This plate carries the live anode of an electroblotter and brings cooling water beneath it. Datum: middle of the anode's top face, y to the rear.

- Anode: 160 x 200 x 1 mm, bedded on 0.5 mm silicone with a 0.5 mm joint round it. A 6 mm stud points down from it at (-60, 94).
- Four spacer stems, 2.9 mm across, end 5 mm below the datum at (±75, ±95).
- Deck: 2 mm below the datum, 2.5 mm thick, with a window of 164.6 x 204.6 mm, corners R3.5. The plate hangs in it, sealed to the deck. Posts behind begin at y = 105.5.
- A flat cover, 164 x 204 mm, is cemented underneath; water passes it through 8 mm holes at (±20, 78).

Heat is 30 W, with at most 20 K across the material between anode bed and water. The water may reach 3 bar and must stay insulated from 50 V. Yearly need: 300.

Water under a live plate calls for an insulator that can be milled and cemented: cast acrylic, 8 mm thick.

From above, a 161 x 201 mm recess, 1.5 mm deep, takes anode and bed. A 170 x 210 mm rim, 2 mm thick, lies on the deck and clears the posts by 0.5 mm. The body below is 164 x 204 mm. Its corners are concentric with the recess, which keeps 1.6 mm of material between the recess's floor and the corner under the rim all round.

From below, a 12 x 5 mm channel makes eight passes with 7 mm ribs for cement. Its roof is 1.5 mm. At 3 bar it sees 0.3 x 12² / (2 x 1.5²) = 9.6 MPa. Over 0.0163 m² of channel, 30 W costs 14.5 K.

The stud's 6.5 mm hole stays 6.75 mm from the water. The spacer holes are blind, 3 mm across, and lie outside the channel.

CAD program (CadQuery, mm):

```python
"""Channel plate."""

import cadquery as cq

PLATE_W = 160
PLATE_L = 200
ANODE_T = 1
RECESS_W, RECESS_L, RECESS_R = PLATE_W + 1, PLATE_L + 1, 1.7  # round corners
SPACER_STEM_L = 5
SPACER_SEAT_D = 3
SPACERS = [(x, y) for y in (-95, 95) for x in (-75, 75)]
RIM_W, RIM_L, RIM_H, RIM_R, RIM_EDGE = 170, 210, 2, 7, 1.5
BODY_W = 164
BODY_L = 204
BODY_R = 3.2
LANE_W, LANE_DEPTH, LANE_PITCH, LANE_END, ROOF_T, SEAL_T = 12, 5, 19, 78, 1.5, 0.5
RECESS_H = ANODE_T + SEAL_T
CHANNEL_PLATE_T = RECESS_H + ROOF_T + LANE_DEPTH
PORT_X = 20
RISERS = [(-PORT_X, LANE_END), (PORT_X, LANE_END)]
TURN_Y = LANE_END - LANE_PITCH
PASSES = [(3.5, LANE_END, -LANE_END), (2.5, -LANE_END, TURN_Y), (1.5, TURN_Y, -LANE_END), (0.5, -LANE_END, TURN_Y)]
LANE = [RISERS[1], *[(k * LANE_PITCH, y) for k, *ys in PASSES for y in ys], (0, TURN_Y)]
STUD_AT = (-60, 94)
STUD_HOLE_D = 6.5
EDGE = 0.5


def track(path, width, depth):
    """A round-ended band along the path and its mirror image."""
    band = cq.Workplane("XY")
    for a, b in zip(path, path[1:]):
        length = abs(b[0] - a[0]) + abs(b[1] - a[1])
        band = band.union(
            cq.Workplane("XY")
            .center((a[0] + b[0]) / 2, (a[1] + b[1]) / 2)
            .slot2D(length + width, width, 90 * (a[0] == b[0]))
            .extrude(depth)
        )
    return band.mirror("YZ", union=True)


rim = (
    cq.Workplane("XY")
    .rect(RIM_W, RIM_L)
    .extrude(-RIM_H)
    .edges("|Z")
    .fillet(RIM_R)
    .faces(">Z")
    .edges()
    .fillet(RIM_EDGE)
)
body = cq.Workplane("XY").rect(BODY_W, BODY_L).extrude(-CHANNEL_PLATE_T).edges("|Z").fillet(BODY_R)
recess = cq.Workplane("XY").rect(RECESS_W, RECESS_L).extrude(-RECESS_H).edges("|Z").fillet(RECESS_R)

plate = (
    rim.union(body)
    .cut(recess)
    .cut(track(LANE, LANE_W, LANE_DEPTH).translate((0, 0, -CHANNEL_PLATE_T)))
    .copyWorkplane(cq.Workplane("XY"))
    .pushPoints(SPACERS)
    .hole(SPACER_SEAT_D, SPACER_STEM_L + EDGE)
    .copyWorkplane(cq.Workplane("XY"))
    .pushPoints([STUD_AT])
    .hole(STUD_HOLE_D)
)

result = plate
```
